In the flank of a robot's cast shoulder is an upright service opening, 86 mm wide and 50 high, through which a fitter reaches a cable clip and an earth screw. It needs a lid that keeps dust and 1 mm wires out in a dry shop and comes off with a hand tool. Round the opening lies a machined flat of 106 × 70 mm with four M4 threads, 46 mm to each side of the middle and 28 mm above and below it; 200 lids are wanted a year. Motor leads at 220 V run behind the lid, so it must be earthed, through its screws, to the shoulder.

Nothing presses on this lid, and its seat is machined flat, so a plain sheet without a gasket will do. I take 2 mm aluminium, laser cut and painted like the shoulder. On the outside a circle of 10 mm round each hole is masked from the paint, so that the screws' 7.6 mm heads bear on bare metal, even off-centre in their holes, and earth the lid. It weighs about 104 × 68 × 2 × 0.0027 = 38 g.

At 104 × 68 mm it stops 1 mm inside the edge of the flat all round, so paint or a slightly shifted casting does not leave it overhanging. It overlaps the opening by 9 mm on every side. The corners are rounded to 6 mm. Four 4.5 mm holes take button-head screws, with nearly 4 mm of metal left between each hole and the nearest edges.

CAD program (build123d, mm):

```python
"""Turret cover."""

from build123d import *

CLEAR = {3: 3.4, 4: 4.5, 5: 5.5, 6: 6.6, 8: 9}


def grid(firsts, seconds):
    return [(a, b) for a in firsts for b in seconds]


PORT_CORNER = 7
PORT_COVER = (104, 68)
PORT_COVER_T = 2
PORT_SCREWS = grid((-46, 46), (-28, 28))

with BuildPart() as cover:
    with BuildSketch():
        RectangleRounded(*PORT_COVER, PORT_CORNER - 1)
        with Locations(*PORT_SCREWS):
            Circle(CLEAR[4] / 2, mode=Mode.SUBTRACT)
    extrude(amount=PORT_COVER_T)

result = cover.part
```
